In a spring return gearbox, this double gear joins the spring's shaft to the output on one side and the motor on the other. Heights are from the lower bearing's flange.

- Shaft: 8.5 mm hexagon, with a 14.5 mm collar from 15.5 to 17 mm.
- Output side: wheel of 60 teeth, module 1, shift -0.2, 38.5 mm away, from 8.6 to 12.6 mm. The jammed output loads it with 4.8 Nm, measured at this shaft.
- Motor side: pinion of 31 teeth, module 0.8, shift +0.1, 46.4 mm away, from 9.1 to 17 mm. It brings up to 7.7 Nm to this shaft.
- Above 12.9 mm, a 7 mm pin stands on the output wheel's axis.
- The gear rests on the lower flange with 0.1 mm of play, and must stay below 17.3 mm.
- 60,000 a year, greased, running both ways.

The centre distances fix the teeth: 2 x 38.5 / 1 - 60 = 17 for the pinion, and 2 x 46.4 / 0.8 - 31 = 85 for the wheel. Both gears and the hexagon bore lie along one axis, so the part is pressed in one piece from steel powder, sintered and hardened.

The pinion has the harder job: 4.8 Nm at 8.5 mm is 565 N on its teeth. It is 5.6 mm long, so it overlaps the 4 mm mating wheel at both ends. About 2.5 mm of metal remains between its roots and the corners of the 8.6 mm hexagon.

The wheel is 3.7 mm thick and starts above the output wheel. Its tips reach 34.7 mm and pass the pin by only 0.3 mm. Six 14 mm holes save about 24 g and leave a 4.9 mm rim.

A 13.5 mm boss reaches down to the bearing flange, and a 15 mm recess takes the shaft's collar.

The model, in build123d:

```python
"""Spring cluster. The lower bearing's flange lies at Z_BUSH_TOP, so heights here are 10.5 mm more than in the brief."""

import math
from collections import namedtuple
from build123d import *

Gear = namedtuple("Gear", "module teeth shift")


def polar(radius, angle, about=(0, 0)):
    return (about[0] + radius * math.cos(math.radians(angle)), about[1] + radius * math.sin(math.radians(angle)))


Z_BASE = 6.5
Z_MIDDLE = 28.8
END_PLAY = 0.1
FLOAT = 0.3
SPRING_PINION = Gear(1, 17, 0.2)
SPRING_WHEEL = Gear(0.8, 85, -0.1)
PRESSURE_ANGLE, BACKLASH = 20, 0.06
SPRING_Z = (18, 23.6, 27.3)
WHEEL_HOLES = 6
SPRING_HOLE_R, SPRING_HOLE_D = 21, 14
DRIVE_AF = 8.5
DRIVE_PLAY = 0.1
COLLAR_PLAY, SPRING_BOSS_D = 0.25, 13.5
BUSH_FLANGE_T = 1
SHAFT_BUSH_L = 4
Z_BUSH_TOP, Z_THRUST = Z_BASE + SHAFT_BUSH_L, Z_MIDDLE - BUSH_FLANGE_T - FLOAT
ARBOR_COLLAR_D = 14.5
ARBOR_COLLAR_T = 1.5


def level(z):
    return Plane.XY.offset(z)


def tip_r(gear):
    return gear.module * (gear.teeth / 2 + 1 + gear.shift)


def root_r(gear):
    return gear.module * (gear.teeth / 2 - 1.25 + gear.shift)


def gear_outline(gear, thinner=BACKLASH, grown=0):
    """Involute teeth with round roots, the first one on +x."""
    pressure = math.radians(PRESSURE_ANGLE)
    pitch_r = gear.module * gear.teeth / 2
    base_r = pitch_r * math.cos(pressure)
    thickness = gear.module * (math.pi / 2 + 2 * gear.shift * math.tan(pressure)) - thinner

    def half_tooth(r):
        rolled = math.acos(min(base_r / r, 1))
        return math.degrees(thickness / 2 / pitch_r + math.tan(pressure) - pressure - math.tan(rolled) + rolled)

    root, tip = root_r(gear) + 3 * grown, tip_r(gear) + grown
    foot = root + 0.22 * gear.module
    flank = [(r, half_tooth(r)) for r in (foot, (foot + tip) / 2, tip)]
    step, edges = 360 / gear.teeth, []
    for k in range(gear.teeth):
        rising = [polar(r, k * step - half) for r, half in flank]
        falling = [polar(r, k * step + half) for r, half in reversed(flank)]
        edges += [Edge.make_three_point_arc(*rising), Edge.make_line(rising[-1], falling[0]), Edge.make_three_point_arc(*falling),
                  Edge.make_three_point_arc(falling[-1], polar(root, (k + 0.5) * step), polar(foot, (k + 1) * step - flank[0][1]))]
    return Face(Wire(edges))


def hexagon(across_flats):
    with BuildSketch() as section:
        RegularPolygon(across_flats / 2, 6, major_radius=False)
    return section.sketch


bottom, step, top = SPRING_Z
with BuildPart() as cluster:
    with BuildSketch(level(step)):
        add(gear_outline(SPRING_WHEEL))
        with PolarLocations(SPRING_HOLE_R, WHEEL_HOLES):
            Circle(SPRING_HOLE_D / 2, mode=Mode.SUBTRACT)
    extrude(amount=top - step)
    extrude(level(bottom) * gear_outline(SPRING_PINION), step - bottom)
    with BuildSketch(level(bottom)):
        Circle(SPRING_BOSS_D / 2)
    extrude(amount=Z_BUSH_TOP + END_PLAY - bottom)
    with BuildSketch(level(Z_THRUST)):
        Circle(ARBOR_COLLAR_D / 2 + COLLAR_PLAY)
    extrude(amount=-ARBOR_COLLAR_T, mode=Mode.SUBTRACT)
    extrude(hexagon(DRIVE_AF + DRIVE_PLAY), top, mode=Mode.SUBTRACT)

result = cluster.part
```
